Please design the bottom plate of the round stand that carries a welding robot; we need 20 a year. Take the stand's axis as the datum. A drum, 650 mm outside with an 8 mm wall, is welded upright on the plate. Eight upright ribs, 10 mm thick, run outward from the drum to a radius of 425 mm, the first at 22.5° and then every 45°. The plate lies on a concrete floor and is held by eight M20 anchors on an 800 mm circle, the first at 0°. At its peak the robot tips the stand with 16 kNm. The hall is dry. The floor is free to a diameter of 1,000 mm.

The plate has to spread 16 kNm into eight anchors. The worst one sees 2 × 16,000 / (8 × 0.4) = 10 kN. It pulls 75 mm outside the drum, so 750 Nm bends a strip about 255 mm wide. At 20 mm thick that is 44 MPa before the ribs help, which S235 carries easily.

I cut it by laser from plate: a flat disc needs no tooling. The diameter is 880 mm, which leaves 15 mm beyond the ribs for their end welds and 29 mm of metal outside each anchor hole. The holes are 22 mm for M20. A 520 mm opening in the middle takes out a third of the disc's weight where it carries little, and still leaves a 57 mm ledge inside the drum.

The part in FreeCAD (millimetres):

```python
"""Riser floor."""

import math

import FreeCAD as App
import Part
from FreeCAD import Vector


def circle_of(d, count, start=None):
    start = 180 / count if start is None else start
    return [(d / 2 * math.cos(a), d / 2 * math.sin(a)) for a in (math.radians(start + 360 * k / count) for k in range(count))]


RISER_PLATE = 880
RISER_MIDDLE = 520
RISER_FLOOR = 20
RISER_ANCHORS = circle_of(800, 8, 0)


def make_riser_floor():
    piece = Part.makeCylinder(RISER_PLATE / 2, RISER_FLOOR)
    cut = [Part.makeCylinder(RISER_MIDDLE / 2, RISER_FLOOR)]
    cut += [Part.makeCylinder(22 / 2, RISER_FLOOR, Vector(x, y, 0)) for x, y in RISER_ANCHORS]
    return piece.cut(cut)


result = make_riser_floor()
Part.show(result)
```
